The calf section of a leg brace has two flat, upright side walls 126 mm apart inside, and this part keeps the leg off the rivets in them. With heights from the ankle axis and x forward from the wall's centre line, dome rivet heads stand up to 1.3 mm off the wall at x = ±17 mm, at heights of 127, 245, 268 and 283 mm; they are 6.7 mm across at the lower two heights and 8.4 mm at the upper two. The wall starts at 91 mm, where it runs from x = -25 to 22 mm, and its rim is near 300 mm. The wall is ABS, but above about 258 mm it is cut away for the riveted ends of the shin strap, whose faces lie 0.5 mm further from the leg: polypropylene on the outer side, anodised aluminium on the inner. At least 118 mm must stay free for the leg. It is wiped with disinfectant between patients. Both walls need one, so 300 a year.

Two liners share the 8 mm that may be lost between the walls. At 3 mm each they leave 120 mm for the leg, and still 1.7 mm of foam over the lower rivet heads. The upper heads stand 1.7 mm off the strap's ends, so 1.3 mm is left over them where the foam is bonded down there. Closed-cell EVA sheet wipes clean, and contact cement bonds it to the ABS and the aluminium. The cement doesn't hold on bare polypropylene, so the strap's end on the outer side must first be wiped with a polyolefin primer; without it the liner's top 40 mm stays loose there, and dirt gets behind it.

The outline runs from 93 mm to about 300 mm in height, 2 mm inside the wall's lower edge. It is 42 mm wide at the bottom and widens upward to about 54 mm, so that it covers all the rivets: at 127 mm its front edge is at x = 21 mm, just past the heads. The rear edge slants back to x = -29 mm at 230 mm and then runs straight up, and the corners are rounded so that they don't peel.

It is a plain flat cut without pockets or a face side, so the same piece fits both walls.

The part in build123d (millimetres):

```python
"""Calf liner."""

from math import radians
from build123d import *

CALF_LINER_T = 3
CALF_LINER = [(-22, 93, 9), (20, 93, 9), (25, 294, 15), (-29, 300, 5), (-29, 230, 200)]  # over the rivets at each side


def outline(corners):
    """A face through corners (x, y, radius)."""
    with BuildSketch() as face:
        Polygon(*[c[:2] for c in corners], align=None)
        for x, y, radius in corners:
            if radius:
                fillet(face.vertices().sort_by_distance((x, y, 0))[0], radius)
    return face.sketch


def k_factor(radius, t):
    return 0.38 if radius <= t else 0.43 if radius <= 3 * t else 0.5


def bend_zones(path, t):
    """A path lists (straight, inner radius, angle) along X of a flat sheet; a positive angle folds up. Gives each bend's start, end, radius and angle."""
    zones, end = [], 0
    for straight, radius, angle in path:
        start = end + straight
        end = start + radians(abs(angle)) * (radius + k_factor(radius, t) * t)
        zones.append((start, end, radius, angle))
    return zones


def on_sheet(path, t, x):
    """Where the flat's underside at x lies after bending."""
    place, done = Location(), 0
    for start, end, radius, angle in bend_zones(path, t):
        if x <= start:
            break
        centre = radius + t if angle > 0 else -radius
        part = min((x - start) / (end - start), 1)
        place *= Pos(start - done, 0, centre) * Rot(0, -angle * part, 0) * Pos(0, 0, -centre)
        done = min(x, end)
    return place * Pos(x - done, 0, 0)


def strip(path, t, x0, x1, y0, y1, levels=None):
    """A plain strip, bent along the path; or a layer on it, between two levels over its underside."""
    zones, levels = bend_zones(path, t), levels or (0, t)
    marks = [x0, *[x for zone in zones for x in zone[:2] if x0 < x < x1], x1]
    spot = lambda x, z: (on_sheet(path, t, x) * Pos(0, y0, z)).position
    edges = [Edge.make_line(*[spot(x, z) for z in levels]) for x in (x0, x1)]
    for a, b in zip(marks, marks[1:]):
        curved = any(start < (a + b) / 2 < end for start, end, *_ in zones)
        for z in levels:
            edges.append(Edge.make_three_point_arc(spot(a, z), spot((a + b) / 2, z), spot(b, z)) if curved else Edge.make_line(spot(a, z), spot(b, z)))
    return Solid.extrude(Face(Wire.combine(edges)[0]), (0, y1 - y0, 0))


def bent(flat, path, t, levels=None):
    """The flat blank, bent along the path, with its edges square to the sheet; or a layer on it."""
    zones, box, face, (low, high) = bend_zones(path, t), flat.bounding_box(), flat.face(), levels or (0, t)
    borders = [x for zone in zones for x in zone[:2]]

    def laid(edge, z):
        points = [edge @ (k / 10) for k in range(11)]
        if not any(start < points[5].X < end for start, end, *_ in zones):
            return edge.moved(on_sheet(path, t, points[5].X) * Pos(-points[5].X, 0, z))
        spots = [(on_sheet(path, t, p.X) * Pos(0, p.Y, z)).position for p in points]
        level = all(abs(p.Y - points[0].Y) < 1e-6 for p in points)
        return Edge.make_three_point_arc(*spots[::5]) if level else Edge.make_spline(spots, parameters=list(range(11)))

    knife = []
    for edge in face.edges():
        parts = [edge]
        for x in borders:
            crosses = lambda e: e.bounding_box().min.X + 1e-4 < x < e.bounding_box().max.X - 1e-4
            parts = [q for p in parts for q in (p.split(Plane.YZ.offset(x), Keep.ALL) if crosses(p) else [p])]
        knife += [Face.make_surface_from_curves(laid(p, low - 0.5), laid(p, high + 0.5)) for p in parts]
    sheet = strip(path, t, box.min.X - 1, box.max.X + 1, box.min.Y - 1, box.max.Y + 1, levels)
    cuts = Compound([Shell(group) for group in Face.sew_faces(knife)])
    return min(sheet.split(cuts, Keep.ALL), key=lambda solid: abs(solid.volume - face.area * (high - low)))


flat = outline(CALF_LINER)
t = CALF_LINER_T
path = ()

with BuildPart() as piece:
    if path:
        add(bent(flat, path, t))
    else:
        extrude(flat, t, dir=(0, 0, 1))

result = piece.part
```
